In a servo's gear train this double gear takes the drive from the motor's pinion and passes it on two levels higher, at 2,140 rpm, both ways, with at most 63 mN·m at stall and up to 80 °C. It turns on a fixed 2 mm steel pin; with z = 0 set 0.6 mm above the plate below, a 3.8 mm boss rises round the pin to z = 3.35 and one of 4.1 mm comes down to z = 13.55. The motor's pinion (10 teeth, module 0.4 mm, shift +0.2) stands 10.4 mm away from z = -0.3 to 3.9, the driven wheel (36 teeth, module 0.5 mm, shift -0.2) 11.5 mm away from z = 8.8 to 12.8, both at 25°, for ratios of 4.2 and 3.6, while a wheel of 13.1 mm radius runs between z = 3 and 8 with its axis 20.9 mm away; 40,000 a year.

This is a fast, lightly loaded gear on a plain steel pin, so acetal suits it: it slides well and needs no bush. Wheel, stem and pinion are one injection moulding, with both sets of teeth in the cavity half.

The wheel has 42 teeth and lies at the bottom, 2.2 mm thick, so it passes 0.8 mm under the neighbouring wheel. A stem of 3.6 mm radius carries the ten-tooth pinion up past that wheel to the driven one. The pinion is shifted out by 0.2 against undercut. At stall its teeth carry at most 63 mN·m / 2.5 mm = 25 N.

The stem's foot is hollow to a depth of 3.5 mm and drops over the lower boss. The 2.12 mm bore above it is 9.9 mm long, which keeps the gear upright on its pin. The end faces leave 0.15 mm to each boss. Under the wheel a recess leaves a web of 1.4 mm, close to the rim's thickness, so that it cools evenly.

CAD program (build123d, mm):

```python
"""First gear. A dished wheel, a stem that is hollow round the carrier's boss, and the pinion."""

import math
from collections import namedtuple
from functools import cache
from build123d import *

def polar(radius, angle, centre=(0, 0)):
    return centre[0] + radius * math.cos(math.radians(angle)), centre[1] + radius * math.sin(math.radians(angle))


DRAFT = 1
LEAD_IN = 0.3
PRESSURE_ANGLE, SHIFT = 25, 0.2  # pinions are shifted out and wheels in
ROOT_FILLET = 0.4  # in modules: every flank runs into its root circle without a corner
Stage = namedtuple("Stage", "module pinion wheel face pinion_d pinion_thinning wheel_thinning")
FIRST = Stage(0.4, 10, 42, 2.2, 4.9, 0.04, 0.04)
SECOND = Stage(0.5, 10, 36, 4, 6.1, 0.05, 0.05)
THIRD = Stage(0.6, 10, 42, 5, 7.3, 0.06, 0.06)


def tip_r(stage):
    return stage.module * (stage.wheel / 2 + 1 - SHIFT)


AXIS = (0, 0)
LEVEL_GAP = 0.8
Z_CARRIER, CARRIER_T = 43.5, 1.8
Z_DECK = Z_CARRIER + CARRIER_T
Z_FIRST = Z_DECK + 0.6
Z_THIRD = Z_FIRST + FIRST.face + LEVEL_GAP
Z_OUTPUT = Z_THIRD + THIRD.face + LEVEL_GAP
Z_SECOND = Z_OUTPUT + SECOND.face  # the second gear hangs from this face, its pinion down
GEAR_WEB = 1.4
GEAR_HUB_R = 1.9
GEAR_HUB_H = 0.3
GEAR_BORE = 2.12
FIRST_RIM_R = 6.6
STEM_R, STEM_HOLLOW_R, STEM_HOLLOW_H = 3.6, 2.3, 3.5  # the first gear's stem carries its pinion up past the third wheel
FIRST_GEAR_L = Z_SECOND + GEAR_HUB_H - Z_FIRST
TOP = (Align.CENTER, Align.CENTER, Align.MAX)


def round_corners(sketch, corners):
    for x, y, radius in corners:
        if radius:
            fillet(sketch.vertices().sort_by_distance((x, y, 0))[0], radius)


def rounded_polygon(*corners):
    """Corners (x, y, radius), counter-clockwise."""
    with BuildSketch() as outline:
        Polygon(*[corner[:2] for corner in corners], align=None)
        round_corners(outline, corners)
    return outline.sketch


def disc(radius, centre=(0, 0)):
    with BuildSketch() as outline:
        with Locations(centre):
            Circle(radius)
    return outline.sketch


def drafted(outline, z0, z1, edge=0, angle=DRAFT):
    """The outline at z0, drawn to z1 with walls that lean in, and its far edge rounded."""
    way = math.copysign(1, z1 - z0)
    with BuildPart() as prism:
        extrude(Pos(0, 0, z0) * outline, abs(z1 - z0), dir=(0, 0, way))
        if angle:
            draft([face for face in prism.faces() if abs(face.normal_at().Z) < 0.5], Plane((0, 0, z0), z_dir=(0, 0, way)), angle)
        if edge:
            fillet(prism.faces().sort_by(Axis.Z, reverse=way < 0)[-1].edges(), edge)
    return prism.part


def lead_in(diameter, centre, z, way=1, size=LEAD_IN):
    """The chamfer at the mouth of a hole that opens at z, upward or downward."""
    with BuildPart() as cone:
        with Locations(Plane((*centre, z), z_dir=(0, 0, way))):
            Cone(diameter / 2 - size, diameter / 2 + size, 2 * size, align=TOP)
    return cone.part


def turned(*corners):
    """A body of revolution about z from corners (r, z, radius)."""
    with BuildPart() as body:
        revolve(Plane.XZ * rounded_polygon(*corners), Axis.Z)
    return body.part


@cache
def gear_outline(teeth, module, shift, thinning, tip):
    """Involute teeth with round roots; one tooth points along +x."""
    angle = math.radians(PRESSURE_ANGLE)
    pitch = module * teeth / 2
    base, root = pitch * math.cos(angle), pitch - module * (1.25 - shift)
    thickness = module * (math.pi / 2 + 2 * shift * math.tan(angle)) - thinning

    def half_tooth(radius):
        roll = math.acos(min(base / radius, 1))
        return math.degrees(thickness / 2 / pitch + math.tan(angle) - angle - math.tan(roll) + roll)

    # the fillet leaves the flank at the foot, and meets the root circle at the heel; inside the base circle the flank is radial
    fillet_r = ROOT_FILLET * module
    centre = root + fillet_r
    if centre < math.hypot(base, fillet_r):
        foot, heel = math.sqrt(centre**2 - fillet_r**2), half_tooth(base) + math.degrees(math.asin(fillet_r / centre))
    else:
        foot, heel = math.hypot(base, math.sqrt(centre**2 - base**2) - fillet_r), half_tooth(centre) + math.degrees(fillet_r / base)
    start = max(base, foot)
    radii = [start + (tip - start) * (k / 5) ** 1.5 for k in range(6)]
    with BuildLine() as tooth:
        for side in (-1, 1):
            TangentArc(polar(root, side * heel), polar(foot, side * half_tooth(foot)), tangent=polar(1, side * (heel - 90)))
            if foot < base:
                Line(polar(foot, side * half_tooth(base)), polar(base, side * half_tooth(base)))
            Spline(*[polar(radius, side * half_tooth(radius)) for radius in radii])
        ThreePointArc(*[polar(tip, side * half_tooth(tip)) for side in (-1, 0, 1)])
        ThreePointArc(*[polar(root, turn) for turn in (heel, 180 / teeth, 360 / teeth - heel)])
    return Face(Wire([edge.rotate(Axis.Z, 360 * k / teeth) for k in range(teeth) for edge in tooth.edges()]))


def pinion_outline(stage):
    return gear_outline(stage.pinion, stage.module, SHIFT, stage.pinion_thinning, stage.pinion_d / 2)


def wheel_outline(stage):
    return gear_outline(stage.wheel, stage.module, -SHIFT, stage.wheel_thinning, tip_r(stage))


stem = Z_THIRD + THIRD.face - Z_FIRST
with BuildPart() as gear:
    extrude(wheel_outline(FIRST), FIRST.face, dir=(0, 0, 1))
    add(drafted(disc(FIRST_RIM_R), 0, FIRST.face - GEAR_WEB, 0.4, 5), mode=Mode.SUBTRACT)
    add(turned((0, FIRST.face - 0.5, 0), (STEM_R + 0.6, FIRST.face - 0.5, 0), (STEM_R + 0.6, FIRST.face, 0), (STEM_R, FIRST.face, 0.4),
               (SECOND.pinion_d / 2 + 0.1, stem, 0), (0, stem, 0)))
    add(drafted(disc(STEM_HOLLOW_R + 0.1), 0, STEM_HOLLOW_H, angle=2), mode=Mode.SUBTRACT)
    extrude(Pos(0, 0, stem) * pinion_outline(SECOND), FIRST_GEAR_L - stem, dir=(0, 0, 1))
    add(drafted(disc(GEAR_HUB_R), FIRST_GEAR_L, FIRST_GEAR_L + GEAR_HUB_H, angle=5))
    Hole(GEAR_BORE / 2)
    add(lead_in(GEAR_BORE, AXIS, STEM_HOLLOW_H, -1), mode=Mode.SUBTRACT)

result = gear.part
```
